A spring balancer pulls on a robot's elbow from beside the arm. This part stands out from the elbow shaft's head and carries the balancer's eye. Heights are from that head's face.

- The head is 134 mm across, with a 50 mm socket 7 mm deep and six 11 mm holes on a 108 mm circle. M10 screws pass through these into the arm.
- The eye has a spherical roller bearing, 30 mm bore and 25 mm wide, centred at 183 mm. An M12 screw with a 35 mm washer must hold its inner ring.
- The eye's near face is at 160 mm. A thrust washer, 74 x 48 x 2 mm, goes under it, bonded by its back to this part.
- Pull: up to 11 kN, square to the axis, swinging as the arm moves.
- Yearly need: 200.

This is a cantilever, so it is thick at the foot and steps down to the bearing. At the foot flange the moment is 11 kN x 0.169 m = 1.9 kN m, which an 84 mm section carries at 32 MPa. The body tapers to 74 mm at 157 mm, the size of the thrust washer bonded there; a 47.8 mm flange centres that washer. A groove round the flange's foot, 1 mm wide and 0.5 mm deep, lets the washer lie flat: a 0.5 mm bevel in that corner would reach out to 48.8 mm, and hold the washer's 48 mm bore about 0.4 mm off the seat. Above the groove, 1 mm of the flange still lies within the washer and centres it. The 46.8 mm left in the groove sees 11,000 x 26 / 10,060 = 28 MPa.

The 30 mm journal, with the screw's hole in it, sees 11,000 x 12.5 / 2,580 = 53 MPa at its step. It ends 0.5 mm inside the bearing's face, so the washer clamps the ring and not the post. A 36 mm collar backs the ring on the other side.

The foot is 134 mm across and 14 mm thick, with six holes to match the head's. A 6 mm spigot centres it. It is turned in one piece from tempered 42CrMo4 bar, so no weld lies in the swinging load.

The part in CadQuery (millimetres):

```python
"""Balancer post. z = 0 is the thrust washer's seat, 157 above the face of the shaft's head; z points away from the head."""

import math
import cadquery as cq

BALANCER_Z = -342
PLAY = 0.04  # off a shaft that slips into its bore
PITCH = {3: 0.5, 4: 0.7, 5: 0.8, 6: 1, 8: 1.25, 10: 1.5, 12: 1.75, 16: 2, 20: 2.5, 24: 3}
TAP_DRILL = {3: 2.5, 4: 3.3, 5: 4.2, 6: 5, 8: 6.8, 10: 8.5, 12: 10.2, 16: 14, 20: 17.5, 24: 21}
CLEAR = {3: 3.4, 4: 4.5, 5: 5.5, 6: 6.6, 8: 9, 10: 11, 12: 13.5, 16: 17.5, 20: 22, 24: 25}

EYE_BEARING = (30, 62, 25)
SPIGOT_H = 6
EYE_OFF = 26
PIN_COLLAR = 36
THRUST_WASHER = 74, 48, 2  # ISO 6525, centred on the post's flange and bonded to the post by its back, so that only its lining rubs: the bearing lets the balancer tilt, and the washer ends its roll at 1.5 degrees
PIN_FLANGE_D = THRUST_WASHER[1] - 0.2
PIN_FLANGE_T = 11
GROOVE_W, GROOVE_DEPTH = 1, 0.5  # round the flange's foot, so that the washer lies flat on its seat
LEG_BOSS_Z = 145
ELBOW_HEAD_D, ELBOW_HEAD_T, POST_PILOT = 134, 14, 50

PIN_STEP, PIN_TIP = EYE_OFF - EYE_BEARING[2] / 2, EYE_OFF + EYE_BEARING[2] / 2 - 0.5
POST_FOOT = BALANCER_Z + EYE_OFF + LEG_BOSS_Z + ELBOW_HEAD_T
HEAD_TOP = POST_FOOT + ELBOW_HEAD_T

spigot_r = (POST_PILOT - PLAY) / 2
head_r = ELBOW_HEAD_D / 2
flange_r = PIN_FLANGE_D / 2
collar_r = PIN_COLLAR / 2
journal_r = (EYE_BEARING[0] - 0.01) / 2

# (radius, z) corners of the turned profile, chamfers included
BALANCER_POST = [
    (0, POST_FOOT - SPIGOT_H),
    (spigot_r - 1, POST_FOOT - SPIGOT_H),
    (spigot_r, POST_FOOT - SPIGOT_H + 1),
    (spigot_r, POST_FOOT),
    (head_r - 0.5, POST_FOOT),
    (head_r, POST_FOOT + 0.5),
    (head_r, HEAD_TOP - 1),
    (head_r - 1, HEAD_TOP),
    (84 / 2, HEAD_TOP),
    (THRUST_WASHER[0] / 2, 0),
    (flange_r - GROOVE_DEPTH, 0),
    (flange_r - GROOVE_DEPTH, GROOVE_W),
    (flange_r, GROOVE_W),
    (flange_r, PIN_FLANGE_T - 0.5),
    (flange_r - 0.5, PIN_FLANGE_T),
    (collar_r, PIN_FLANGE_T),
    (collar_r, PIN_STEP - 0.5),
    (collar_r - 0.5, PIN_STEP),
    (journal_r, PIN_STEP),
    (journal_r, PIN_TIP - 1),
    (journal_r - 1, PIN_TIP),
    (0, PIN_TIP),
]

post = cq.Workplane("XZ").polyline(BALANCER_POST).close().revolve(360, (0, 0), (0, 1))

# Elbow bolts through the head
bolt_holes = (
    cq.Workplane("XY", origin=(0, 0, POST_FOOT))
    .polarArray(108 / 2, 0, 360, 6)
    .circle(CLEAR[10] / 2)
    .extrude(ELBOW_HEAD_T)
)

# M12 thread in the tip, 26 deep and drilled three pitches deeper
result = (
    post.cut(bolt_holes)
    .copyWorkplane(cq.Workplane("XY", origin=(0, 0, PIN_TIP)))
    .cboreHole(TAP_DRILL[12], 12, 26, 26 + math.ceil(3 * PITCH[12]))
)
```
